This is the bottom plate of a small quadcopter: four loose arms lie on it and a camera cage stands on its nose. Measured from the centre screw, with the nose toward -y, M3 screws from below pass at (0, 0) and (±19.8, ±15.65) for the arms, at (±12, -26.5) for the cage's posts and at (0, -70) and (±10.7, -68) for its sill; the cage's rim laps round a bowed nose 30 mm wide that ends at y -74, and a capacitor 10 mm across is glued on along the centreline from y -25 to -41. Each arm runs out from its screw at 35 degrees to x, 12 mm wide, and at full thrust its root presses down with about 10 N; the plate must be light, takes knocks outdoors, and 1,000 are needed a year.

The plate is flat, with every screw square to it, so I rout it from 2 mm phenolic laminate in one setting. No mould or bending is needed.

The outline follows the load. Four corners reach about 5 mm beyond the arm screws, to support the arms outboard of their clamps. Between them the sides draw in to a waist about 37 mm wide. The nose is 30 mm wide to match the cage's rim, and leaves about 2.3 mm of laminate outside the sill's screw holes.

Two slots and two windows take out weight where no screw or arm bears. The slots leave a spine along the centreline, about 7.4 mm wide narrowing to 5.7 mm, to which the capacitor is glued. Inside corners have radii of 2 mm or more, so a cutter can follow them and no sharp notch starts a crack. All ten screw holes are 3.2 mm, a close clearance fit for M3.

CAD program (build123d, mm):

```python
"""Front plate."""

from math import cos, radians, sin
from build123d import *

PLATE_T = 2
DIAGONAL, DIAGONAL_ANGLE = 168, 36
ARM_ANGLE, ARM_REACH = 35, 58.8  # from the lock screw to the motor's axis
MOTOR_X, MOTOR_Y = DIAGONAL / 2 * cos(radians(DIAGONAL_ANGLE)), DIAGONAL / 2 * sin(radians(DIAGONAL_ANGLE))
LOCK_X, LOCK_Y = MOTOR_X - ARM_REACH * cos(radians(ARM_ANGLE)), MOTOR_Y - ARM_REACH * sin(radians(ARM_ANGLE))
CORNERS = [(1, -1), (-1, -1), (-1, 1), (1, 1)]
LOCKS = [(sx * LOCK_X, sy * LOCK_Y) for sx, sy in CORNERS] + [(0, 0)]
M3_CLEAR = 3.2
POST_X = 12
POST_Y = -26.5
POSTS = [(POST_X, POST_Y), (-POST_X, POST_Y)]
NOSE_HOLES = [(0, -70), (10.7, -68), (-10.7, -68)]
NOSE_Y, NOSE_HALF, NOSE_BOW, NOSE_R, NOSE_CORNER = -74, 15, 4.8, 30, 3.5
FRONT_HALF = [(0, NOSE_Y - 1.5, NOSE_R), (NOSE_HALF, NOSE_Y - 1.5 + NOSE_BOW, NOSE_CORNER), (NOSE_HALF, -30.5, 20), (26.2, -15.7, 5),
              (15.8, 0, 14), (26.2, 15.7, 4.4), (21.3, 21.8, 4.4), (0, 12, 30)]
FRONT_SLOT = [(3.8, -36, 2.5), (2.8, -48, 2.5), (5.5, -51.5, 2), (8.6, -49, 2.5), (9.8, -35.2, 2), (7.4, -33, 2)]
FRONT_WINDOWS = [[(0, -51.8, 2), (6.2, -63.6, 2.5)], [(0, -30.2, 2), (6.6, -21.5, 2), (5.5, -16.5, 2)]]


def outline(corners):
    with BuildSketch() as shape:
        with BuildLine():
            FilletPolyline(*[c[:2] for c in corners], radius=[c[2] for c in corners], close=True)
        make_face()
    return shape.sketch


def both_sides(half):
    return half + flipped([c for c in half if c[0]])


def flipped(corners):
    return [(-x, y, r) for x, y, r in reversed(corners)]


FRONT_CUTOUTS = [FRONT_SLOT, flipped(FRONT_SLOT), *map(both_sides, FRONT_WINDOWS)]

with BuildPart() as plate:
    extrude(outline(both_sides(FRONT_HALF)), PLATE_T)
    for window in FRONT_CUTOUTS:
        extrude(outline(window), PLATE_T, mode=Mode.SUBTRACT)
    with Locations(*LOCKS, *POSTS, *NOSE_HOLES):
        Hole(M3_CLEAR / 2)

result = plate.part
```
